Two of these, 600 a year, form the sides of a white flat-packed cabinet, standing between a bottom and a top that are 700 mm apart and 380 mm deep, and each carries about 360 N down. Taking the front edge at mid-height on the inner face as datum, both ends receive cam bolts at 50 and 330 mm back, 9 mm behind the face, whose 15 mm cams (13 mm deep) sit 34 mm from the end, and 8 x 30 dowels at 82 and 298 mm that stand out 11 mm; a 3 mm back panel enters up to 6 mm at 371 mm. Hinge plates for a 3 kg door sit 272 mm above and below the datum, 37 mm back, on two 3.5 x 16 screws 32 mm apart, and an inside shelf rests on 5 mm pins, 8 mm long, at 37 and 325 mm back, to be movable over at least 150 mm.

Since the hinges, cams and dowels all lie evenly about mid-height, I make the whole hole pattern symmetric end for end. One panel then serves left and right, and the shop has one program and one stock item.

It is 18 mm melamine-faced MDF, which puts the cam bolts in the middle of the thickness. The length is the full 700 mm, with no band on the ends because top and bottom cover them; the width is cut to 378 mm for 1 mm band front and rear.

Cam bores are 15 mm wide and 13.5 mm deep, leaving 4.5 mm to the outer face. The 8 mm bolt bores run 30 mm in from each end and break into them. Dowel holes are 20 mm deep for the 19 mm that stays in. These end holes are bored in a jig.

Two rows of seven pin holes at 32 mm pitch give 192 mm of shelf adjustment. The groove runs out at both ends, so the back can slide in from above.

The part in FreeCAD (millimetres):

```python
"""Side panel. Both ends are alike, so that it serves left and right.

It lies with its inner face up on z = 0 and its height along x, from mid-height;
y = 0 is the front edge with its band on, so the bare board starts at y = 1.
"""

import FreeCAD as App
import Part
from FreeCAD import Vector

DEPTH = 380
HEIGHT = 740
BOARD, TOP_T = 18, 22
BAND = 1
SIDE_H = HEIGHT - BOARD - TOP_T
BACK_Y = 371
GROOVE_W, GROOVE_DEPTH = 3.3, 6
PITCH, SETBACK = 32, 37  # System 32
CAM_BORE = 15
CAM_DEPTH = 13.5
CAM_FROM_END = 34
CAM_YS = (50, DEPTH - 50)
CAM_BOLT_BORE = 8
CAM_BOLT_REACH = 30
DOWEL_HOLE = 8.1
DOWEL_YS = (CAM_YS[0] + PITCH, CAM_YS[1] - PITCH)
EDGE_DEPTH = 20
PIN_D = 5
PIN_DEPTH = 10
PIN_STEPS = 3
PIN_YS = (SETBACK, SETBACK + 9 * PITCH)
HINGE_RISE = 8.5 * PITCH
PILOT_D, PILOT_DEPTH = 2.5, 15  # for 3.5 x 16 screws
BOTH = (-1, 1)
CAM_HOLES = [(s * (SIDE_H / 2 - CAM_FROM_END), y) for s in BOTH for y in CAM_YS]
PLATE_HOLES = [(s * HINGE_RISE + k * PITCH / 2, SETBACK) for s in BOTH for k in BOTH]
PIN_HOLES = [(k * PITCH, y) for y in PIN_YS for k in range(-PIN_STEPS, PIN_STEPS + 1)]

side = Part.makeBox(
    SIDE_H, DEPTH - 2 * BAND, BOARD, Vector(-SIDE_H / 2, BAND, -BOARD)
)

face_cuts = [
    Part.makeCylinder(diameter / 2, depth, Vector(x, y, 0), Vector(0, 0, -1))
    for points, diameter, depth in (
        (CAM_HOLES, CAM_BORE, CAM_DEPTH),
        (PLATE_HOLES, PILOT_D, PILOT_DEPTH),
        (PIN_HOLES, PIN_D, PIN_DEPTH),
    )
    for x, y in points
]
face_cuts.append(
    Part.makeBox(
        SIDE_H,
        GROOVE_W,
        GROOVE_DEPTH,
        Vector(-SIDE_H / 2, BACK_Y - GROOVE_W / 2, -GROOVE_DEPTH),
    )
)
side = side.cut(face_cuts)

end_cuts = []
for s in BOTH:
    for ys, diameter, depth in (
        (CAM_YS, CAM_BOLT_BORE, CAM_BOLT_REACH),
        (DOWEL_YS, DOWEL_HOLE, EDGE_DEPTH),
    ):
        for y in ys:
            start = Vector(s * SIDE_H / 2, y, -BOARD / 2)
            end_cuts.append(
                Part.makeCylinder(diameter / 2, depth, start, Vector(-s, 0, 0))
            )
side = side.cut(end_cuts)

result = side.removeSplitter()
Part.show(result)
```
